On a gantry's belt drives, a toothed aluminium pulley sits on a reducer's shaft that ends inside its 20 mm bore. This part carries the pulley's free end in an outboard bearing. From the pulley's free face, 21 mm of the bore are free inward; the bearing, a 6004 of 20 mm bore and 12 mm width, begins 20.6 mm outward. The belt loads the pulley with up to 1.5 kN, of which half comes to this end, turning at up to 580 rpm in both directions. The reducer's shaft carries the torque. Two per machine make 40 a year.

With the torque taken elsewhere, this is a stub axle under rotating bending. I turn it from 304 bar with all its diameters on one axis, since any offset would make the pulley run out.

The inner end is 20.04 mm in diameter and 16 mm long, a press fit in the pulley's bore. The outer end is 20.01 mm, a k5 seat for the bearing's inner ring, and exactly as long as the ring, 12 mm. Between them a 25 mm collar 20.6 mm long gives both a shoulder: pulley and bearing are each pushed home against it, and no spacer or ring is needed.

The bending is greatest where the journal leaves the pulley. 750 N at 26.6 mm, the middle of the bearing, makes 20 N m, or 25 MPa in a 20 mm shaft, low enough for endless reversals. Chamfers of 1 mm at both ends start the fits.

The part in CadQuery (millimetres):

```python
"""Pulley journal. Pressed into the pulley's free end.

Its inner end is z = 0; the pulley's free face lies at z = 16, and the bearing outward of it, toward +z."""

import cadquery as cq

T13 = 12.7
BLOCK20 = (30, 44, 77.5, 50.5, 36, 32, 5, 7.5)
WIDE_BELT = 32
MAST = 70
CHEEK_X = MAST / 2 + BLOCK20[0]
HOUSING_X = CHEEK_X - T13

result = (
    cq.Workplane("XY")
    .circle(20.04 / 2)
    .extrude(WIDE_BELT / 2)
    .faces(">Z")
    .workplane()
    .circle(25 / 2)
    .extrude(HOUSING_X - T13 - WIDE_BELT / 2 - 3)
    .faces(">Z")
    .workplane()
    .circle(20.01 / 2)  # k5
    .extrude(12)
    .faces("<Z or >Z")
    .edges()
    .chamfer(1)
)
```
